Protects door frames and the paint at the corners of an indoor transport cart's platform when it brushes past.

- It lies on the platform's vertical side wall, which is 55 mm high and flat but for its top 5 mm, which are rounded.
- Two M4 threads in the wall, 29 mm below the platform's top, 14 and 40 mm from its end.
- The cap of a cross beam just beyond the platform's end stands 5 mm out from the same wall. The guard must not leave that cap as the only point of contact.
- It may stand out up to 8 mm, without its screws.
- It must be replaceable with a hex key and fit either side and either end.
- Scuffing contact, floor cleaners, room temperature.
- Yearly need: 240.

A flat block is enough, since the wall behind it is flat. EPDM resists cleaners and gives when it meets a door frame. At 240 a year a moulding tool would not pay, so I cut the guard from 8 mm sheet, the most allowed. It stands 3 mm further out than the beam's cap beside it, so a flat scrape meets rubber before the cap.

It measures 54 x 48 mm with 2 mm corners. That covers nearly all of the wall's flat part and ends flush with the platform. Two 4.5 mm holes lie 26 mm apart on its centreline, so one symmetrical part fits all four corners.

The screws set the thickness. On plain holes, button heads of M4 would stand about 2.2 mm proud of the rubber, and a long flat scrape would meet them first: the guard would fail to protect a door frame from its own steel heads. So both holes are counterbored 9 mm wide and 3 mm deep from the outer face. The heads lie 0.8 mm below the rubber, with 5 mm still under them, so the screws are no longer than a plain 5 mm guard would need. That costs a little more than such a guard, and takes up 0.8 mm more a side than it would with its heads.

The model, in CadQuery:

```python
"""Corner guard. Origin: middle of its back, 27 mm from the platform's end and 29 mm below its top; z points out of the wall."""

import cadquery as cq

CLEAR = {3: 3.4, 4: 4.5, 5: 5.5, 6: 6.6, 8: 9, 10: 10.5}  # ISO 273 clearance holes
GUARD_L = 54
GUARD_H = 48
GUARD_T = 8
GUARD_HOLES = [(-13, 0), (13, 0)]
COUNTERBORE_D = 9
COUNTERBORE_DEPTH = 3  # sinks the M4 button heads, 2.2 high, below the rubber


result = (
    cq.Workplane("XY")
    .box(GUARD_L, GUARD_H, GUARD_T, centered=(True, True, False))
    .edges("|Z")
    .fillet(2)
    .faces(">Z")
    .workplane(origin=(0, 0, GUARD_T))
    .pushPoints(GUARD_HOLES)
    .cboreHole(CLEAR[4], COUNTERBORE_D, COUNTERBORE_DEPTH)
)
```
